Design the pin that joins a crank to a link in the leg lift of a palm-sized robot. Both are nylon servo arms, 1.5 mm thick, lying 0.25 mm apart, so they measure 3.25 mm over their outer faces. Each has a 1 mm hole at its end. The pin must let them turn freely against each other and must not work its way out. The crank delivers 0.18 N m at 14.5 mm, which puts 12.4 N across the pin when the link is square to it. Along the crank, 11 mm is free between the hole and the hub. It runs dry, indoors; 20 are needed a year.

A 1 mm hole is too small for a common screw and nut, so the pin is a piece of 0.8 mm wire that retains itself. Its back passes through both holes, and a 5.8 mm leg lies along each outer face.

The wire is bent to an L, threaded through, and its second leg is then bent over. The legs' centres are 4.7 mm apart, which leaves 3.9 mm between them for 3.25 mm of nylon, so the joint stays free. The bends have a 1 mm radius on the centre line.

Between the middles of the two arms the force is offset by 1.75 mm. The wire bends with 12.4 x 1.75/2 = 11 N mm, or about 215 MPa. Soft copper would yield at that. Drawn phosphor bronze holds it, can still be closed with pliers, and does not rust in a dry joint.

The model, in CadQuery:

```python
"""Staple. It goes through both horns with its inner leg straight, and that leg is then bent over."""

from math import radians
import cadquery as cq

HORN_T = 1.5
LINK_GAP = 0.2
STAPLE_D, STAPLE_LEG, STAPLE_R, STAPLE_LIFT = 0.8, 5.8, 1, 0.75
STAPLE_SPAN = 2 * HORN_T + LINK_GAP + 2 * STAPLE_LIFT
STAPLE_TAIL = STAPLE_LEG - STAPLE_R + radians(90) * STAPLE_R
closed = True

wire = (
    cq.Workplane("XZ")
    .moveTo(STAPLE_LEG, STAPLE_SPAN)
    .lineTo(STAPLE_R, STAPLE_SPAN)
    .tangentArcPoint((0, STAPLE_SPAN - STAPLE_R), relative=False)
)
if closed:
    wire = (
        wire.lineTo(0, STAPLE_R)
        .tangentArcPoint((STAPLE_R, 0), relative=False)
        .lineTo(STAPLE_LEG, 0)
    )
else:
    wire = wire.lineTo(0, STAPLE_R - STAPLE_TAIL)

staple = (
    cq.Workplane("YZ", origin=(STAPLE_LEG, 0, STAPLE_SPAN))
    .circle(STAPLE_D / 2)
    .sweep(wire.wire())
)

result = staple
```
